The body of an aircraft fuel level transmitter closes a tank's opening and keeps its electrical parts dry. Datum: centre of the mounting face, z up.
- Tank: 104.8 mm seat, opening for a 65.9 mm boss, five 1/4 in bolts on 88.9 mm.
- Bellows seal at (-8, 10): 26.5 mm flange seated at z -18, sealing bore 18 mm, M17 tail reaching 12.4 mm below the seat, nut 4 mm thick and 27 mm across flats. A 2 mm locating pin stands 11.3 mm off its axis, and a 1.6 mm locking pin enters from below at 12.3 mm.
- Pipe at (18, -8): top 15.55 mm in diameter, pressed up to z -4, then cross-riveted (3 mm).
- Potentiometer: 63.5 mm disc on a floor at z 5, held by M4 studs at (0, ±27).
- Cover gasket: 63 to 70 mm ring at z 31.8.
- Outlet block at 36°: 10 mm lead hole at z 21.5; two M3 screws from below, 43.5 mm out and 12 mm apart.
- Nameplate on the cup's outside, centred at -39°: two 2 mm solid rivets through the wall at z 17.5, 23.5° to each side of its centre. They swell as they are set and seal their holes.
- Loads: 4.9 N·m at the pipe; 3.45 bar leak test.
- 1,000 a year.

One piece has to hold flange, cup, seal and pipe in line. At 1,000 a year a gravity die pays, so it is cast in aluminium A356 with 2° draft, then turned, milled and drilled. The casting is impregnated against pores.

The cup's wall is 3 mm. The well's floor is 7.4 mm thick because two blind pin holes enter it from opposite sides; 4.3 mm or more remains at each. A 30° lead-in guides the seal's O-ring into the 18 mm bore.

The pipe's socket is bored 15.5 mm, 0.05 mm under the pipe, and is blind, so fuel in the pipe cannot reach the cup. Its wall is 3.25 mm, and a 12 mm web ties it to the well.

The stud holes, with their drill points, go 9.9 mm deep, but the floor is only 7.5 mm thick. A boss under each, reaching down to z -8, keeps them closed to the tank.

The model, in CadQuery:

```python
"""Housing."""

from math import cos, hypot, radians, sin, sqrt, tan
import cadquery as cq

FLANGE_D, FLANGE_T = 104.8, 5.5
BOLT_CIRCLE, BOLT_D, BOLTS = 88.9, 6.55, 5  # tank flange for five 1/4 in bolts
BOSS_D, BOSS_H = 65.9, 2.5  # the 2-19/32 in boss that enters the tank's opening
CUP_D, CUP_BORE, CUP_TOP, FLOOR = 70, 64, 31.8, 5
CAST_DRAFT, CAST_FILLET, WEB_FILLET = 2, 1.5, 2.4
WELL_X, WELL_Y, WELL_D, WELL_BORE, WELL_DEPTH, WEB_W = -8, 10, 36, 28, 25.4, 12
SEAT_D, SEAT_DEPTH, SEAT_SINK = 27, 18, 1  # the bellows holder's seat; the floor under it stays 4 thick at both pin holes
PIPE_X, PIPE_Y, SOCKET_D = 18, -8, 22
SOCKET_END = 4
SOCKET_BORE = 15.5
SOCKET_RIVET = 13
RIVET_ANGLE = 35
STUD_Y, STUD_BOSS_D, STUD_BOSS_H, STUD_TAP = 27, 9.5, 8, 7.5
STUD_M = 4
PLATE_ANGLE = -39
PLATE_Z = 17.5
PLATE_PINS = 23.5
PLATE_RIVET_HOLE = 2.05
OUTLET_ANGLE, OUTLET_Z, LEAD_HOLE = 36, 21.5, 10
BLOCK_SCREW_R, BLOCK_SCREW_PITCH, CSK_D = 43.5, 12, 6.8
PIN_D = 2
SEAT_BORE = 18
SEAT_LEAD_IN = 19
LEAD_IN_ANGLE = 60
KEY_R = 11.3
KEY_SINK = 2.2
LOCK_D = 1.6
LOCK_SINK = 2.6
LOCK_R = 12.3
DISC_HOLE = 3.1


def barrel(d, z0, z1, x=0, y=0):
    """A round step, or a bore, from z0 to z1."""
    return cq.Workplane("XY", origin=(x, y, z0)).circle(d / 2).extrude(z1 - z0)


def blind_hole(d, depth):
    """A drilled hole down from z = 0, with the drill's point."""
    return (
        cq.Workplane("XZ")
        .polyline([(0, 0), (d / 2, 0), (d / 2, -depth), (0, -depth - 0.3 * d)])
        .close()
        .revolve(360, (0, 0, 0), (0, 1, 0))
    )


def tapped_hole(d, pitch, depth):
    return barrel(d, -depth, 0).union(blind_hole(d - pitch, depth + 2 * pitch))


def radial_hole(d, angle, z):
    """A hole through the cup's wall, from the axis outwards."""
    return (
        cq.Workplane("YZ")
        .circle(d / 2)
        .extrude(CUP_D)
        .rotate((0, 0, 0), (0, 0, 1), angle)
        .translate((0, 0, z))
    )


def housing_underside():
    """The boss with the bellows well, the pipe socket and the stud bosses, as cast."""
    slope = tan(radians(CAST_DRAFT))
    # the outline, with x running from the well's centre to the socket's
    dx, dy = PIPE_X - WELL_X, PIPE_Y - WELL_Y
    span = hypot(dx, dy)
    web = WEB_W / 2
    x0 = sqrt((WELL_D / 2) ** 2 - web**2)
    x1 = span - sqrt((SOCKET_D / 2) ** 2 - web**2)
    outline = (
        cq.Sketch()
        .segment((x0, -web), (x1, -web))
        .arc((x1, -web), (span + SOCKET_D / 2, 0), (x1, web))
        .segment((x1, web), (x0, web))
        .arc((x0, web), (-WELL_D / 2, 0), (x0, -web))
        .assemble()
        .vertices()
        .fillet(WEB_FILLET)
        .reset()
    )
    plane = cq.Plane(origin=(WELL_X, WELL_Y, -WELL_DEPTH), xDir=(dx, dy, 0), normal=(0, 0, 1))
    under = cq.Workplane(plane).placeSketch(outline).extrude(WELL_DEPTH, taper=-CAST_DRAFT)
    for y in (STUD_Y, -STUD_Y):
        boss = cq.Solid.makeCone(
            STUD_BOSS_D / 2,
            STUD_BOSS_D / 2 + slope * STUD_BOSS_H,
            STUD_BOSS_H,
            pnt=cq.Vector(0, y, -STUD_BOSS_H),
        )
        under = under.union(cq.Workplane(obj=boss))
    under = under.union(barrel(CUP_D, -BOSS_H, 0))
    # the feet of the bosses, without the disc's own rim
    reach = CUP_D / 2 - 1
    feet = cq.selectors.BoxSelector(
        (-reach, -reach, -BOSS_H - 0.1), (reach, reach, -BOSS_H + 0.1), boundingbox=True
    )
    under = under.edges(feet).fillet(CAST_FILLET)
    return under.intersect(barrel(BOSS_D, -WELL_DEPTH, 0))


def well_core():
    core = cq.Solid.makeCone(
        WELL_BORE / 2,
        WELL_BORE / 2 + CUP_TOP * tan(radians(CAST_DRAFT)),
        CUP_TOP,
        pnt=cq.Vector(WELL_X, WELL_Y, SEAT_SINK - SEAT_DEPTH),
    )
    return cq.Workplane(obj=core).faces("<Z").edges().fillet(CAST_FILLET)


housing = (
    barrel(FLANGE_D, 0, FLANGE_T)
    .faces(">Z")
    .edges()
    .chamfer(0.5)
    .union(barrel(CUP_D, FLANGE_T, CUP_TOP))
    .union(housing_underside())
    .cut(barrel(CUP_BORE, FLOOR, CUP_TOP))
)
bolt_holes = (
    cq.Workplane("XY")
    .polarArray(BOLT_CIRCLE / 2, 0, 360, BOLTS)
    .circle(BOLT_D / 2)
    .extrude(FLANGE_T)
)
housing = (
    housing.cut(bolt_holes)
    .cut(well_core())
    .cut(barrel(SEAT_D, -SEAT_DEPTH, 0, WELL_X, WELL_Y))
    .copyWorkplane(cq.Workplane("XY", origin=(WELL_X, WELL_Y, -SEAT_DEPTH)))
    .pushPoints([(0, 0)])
    .cskHole(SEAT_BORE, SEAT_LEAD_IN, LEAD_IN_ANGLE, depth=WELL_DEPTH - SEAT_DEPTH)  # leads the O-ring in
)

key_hole = blind_hole(PIN_D + 0.1, KEY_SINK).translate((WELL_X + KEY_R, WELL_Y, -SEAT_DEPTH))
lock_hole = (  # drilled through the tight nut, wherever that stops
    blind_hole(LOCK_D, LOCK_SINK)
    .rotate((0, 0, 0), (1, 0, 0), 180)
    .translate((WELL_X - LOCK_R, WELL_Y, -WELL_DEPTH))
)
housing = housing.cut(key_hole).cut(lock_hole)

for y in (STUD_Y, -STUD_Y):
    housing = housing.cut(tapped_hole(STUD_M, 0.7, STUD_TAP).translate((0, y, FLOOR)))

rivet_hole = (
    cq.Workplane("YZ")
    .circle(DISC_HOLE / 2)
    .extrude(SOCKET_D / 2 + 1, both=True)
    .rotate((0, 0, 0), (0, 0, 1), RIVET_ANGLE)
    .translate((PIPE_X, PIPE_Y, -SOCKET_RIVET))
)
housing = housing.cut(barrel(SOCKET_BORE, -WELL_DEPTH, -SOCKET_END, PIPE_X, PIPE_Y)).cut(rivet_hole)

outlet = radians(OUTLET_ANGLE)
block_face = cq.Plane(origin=(0, 0, 0), xDir=(cos(outlet), sin(outlet), 0), normal=(0, 0, -1))
housing = (
    housing.cut(radial_hole(LEAD_HOLE, OUTLET_ANGLE, OUTLET_Z))
    .copyWorkplane(cq.Workplane(block_face))
    .pushPoints([(BLOCK_SCREW_R, side * BLOCK_SCREW_PITCH / 2) for side in (1, -1)])
    .cskHole(2 * 1.7, CSK_D, 90, depth=FLANGE_T)
)

for side in (1, -1):
    housing = housing.cut(radial_hole(PLATE_RIVET_HOLE, PLATE_ANGLE + side * PLATE_PINS, PLATE_Z))

result = housing
```
